The wheel of a guide robot turns on a fixed axle, with its motor inside. The axle carries wheel and motor, and lets the leads out.

- Datum: the tyre's middle, on the axis; minus is inboard.
- Clamp: an arch 16 wide from -84 to -54, closed from below by a flat cap whose face lies 6 from the axis. A brake plate up to -49 lines up on the same flat.
- Wheel bearings: 17 bore, from -24 to -14, put on from inboard; 15 bore, from 15 to 24, behind a 0.5 shim.
- The motor's carrier: 17 bore, from -3 to 13, with a 5 x 5 x 14 key; 8 Nm peak.
- Three leads of 1.8 and one of 3.5 enter between -14 and -3 and leave at the inboard end.
- 550 N at the tyre, jolts included.
- 120 a year.

All the seats lie on one line, so I turn the axle from C45, mill its flat, keyseat and window, and grind the seats between centres.

A collar 21 across, from -14 to -3, separates the inboard bearing from the motor's carrier and gives both a shoulder. It also has the wall for the cable window, 8 x 9. From there a 9 mm bore runs out inboard; outboard of the window the axle stays solid.

The clamped end is 15.95, so the 17 bearing slides over it. The outboard seat steps to 15 at 14.5, where the shim bears. In a plain corner, a radius of 0.2 left by the grinding wheel would hold the shim, 15.05 in the bore, about 0.1 off its shoulder, twice the end float of 0.05. So I first turn a groove into that corner, 0.3 wide and 0.1 deep, where the wheel runs out; its own corner is no rounder than 0.1, which stays below the shim's bore. A groove as wide as the shim would let it sag off its seat; this one leaves 0.2 of the seat under the shim to centre it, and a band 0.65 wide to bear on the shoulder.

The flat runs to -49, so clamp and brake plate share it. It leaves the weakest section, at the clamp's edge: 550 x 54 / 294 mm³ = 101 MPa, under a third of the steel's yield. The keyseat is 3 deep; 8 Nm puts 941 N on its side, about 35 MPa.

CAD program (build123d, mm):

```python
"""Axle. z runs outward from the tyre's middle, and x points down."""

from build123d import *

DRUM_FLOOR = 15
INNER_BEARING, OUTER_BEARING = (17, 35, 10, 22.8), (15, 32, 9, 21)  # 6003-2RS C3 and 6002-2RS C3: bore, outside, width, inner ring
AXLE_D, AXLE_END, AXLE_STEP, AXLE_FLAT, AXLE_BORE = 16, -84, -33, 6, 9
COLLAR_D, COLLAR_IN, COLLAR_OUT, CABLE_WINDOW = 21, -14, -3, (8, 9)
KEY, KEY_L, KEY_SUNK, KEY_Z = 5, 14, 3, 6  # DIN 6885 A 5 x 5 x 14
BLOCK = (30, 80)
BRAKE_PLATE_T = 5
BRAKE_Z = AXLE_END + BLOCK[0] + BRAKE_PLATE_T
SHIM = (21, 15.05, 0.5)  # DIN 988, picked at assembly for 0.05 of end float
PRESS = 0.02
SLIP = 0.05
UNDER = (Align.CENTER, Align.CENTER, Align.MAX)


def holes(points, d, plane=Plane.XY, deep=None):
    """Drills the piece in hand at the points of a plane: right through, or so deep under the plane."""
    reach = deep or 2000
    with Locations(*[plane.location * Pos(x, y) for x, y in points]):
        Cylinder(d / 2, reach, align=UNDER if deep else Align.CENTER, mode=Mode.SUBTRACT)


def turned(profile):
    """The half section of a turned piece, from its corners (diameter, z)."""
    with BuildSketch(Plane.XZ) as half:
        with BuildLine():
            Polyline([(d / 2, z) for d, z in profile], close=True)
        make_face()
    return half.sketch


def block(x0, x1, y0, y1, z0, z1):
    return Solid.make_box(x1 - x0, y1 - y0, z1 - z0, Plane((x0, y0, z0)))


EDGE = 0.5
CARRIER_SEAT, SHOULDER = INNER_BEARING[0] - 2 * PRESS, DRUM_FLOOR - SHIM[2]
AXLE_TIP = DRUM_FLOOR + OUTER_BEARING[2]
WINDOW_Z = (COLLAR_IN + COLLAR_OUT) / 2
RELIEF, RELIEF_D = 0.3, OUTER_BEARING[0] - 0.2  # the grinding wheel runs out in this groove; it is narrower than the shim, which the seat still centres

clamp, inner, seat, outer = AXLE_D - SLIP, INNER_BEARING[0], CARRIER_SEAT, OUTER_BEARING[0]
with BuildPart() as axle:
    revolve(turned([(0, AXLE_END), (clamp - 2 * EDGE, AXLE_END), (clamp, AXLE_END + EDGE), (clamp, AXLE_STEP), (inner, AXLE_STEP + 1), (inner, COLLAR_IN),
                    (COLLAR_D, COLLAR_IN), (COLLAR_D, COLLAR_OUT), (seat, COLLAR_OUT), (seat, SHOULDER - 0.3), (seat - 0.6, SHOULDER), (RELIEF_D, SHOULDER),
                    (RELIEF_D, SHOULDER + RELIEF), (outer, SHOULDER + RELIEF),
                    (outer, AXLE_TIP - EDGE), (outer - 2 * EDGE, AXLE_TIP), (0, AXLE_TIP)]))
    holes([(0, 0)], AXLE_BORE, Plane.XY.offset(COLLAR_OUT - 1), COLLAR_OUT - 1 - AXLE_END)
    add(block(AXLE_FLAT, AXLE_D, -AXLE_D, AXLE_D, AXLE_END, BRAKE_Z), mode=Mode.SUBTRACT)
    for floor, z, (wide, long) in ((0, WINDOW_Z, CABLE_WINDOW), (INNER_BEARING[0] / 2 - KEY_SUNK, KEY_Z, (KEY, KEY_L))):
        with BuildSketch(Plane.YZ.offset(floor)):
            with Locations((0, z)):
                SlotOverall(long, wide, rotation=90)
        extrude(amount=COLLAR_D, mode=Mode.SUBTRACT)

result = axle.part
```
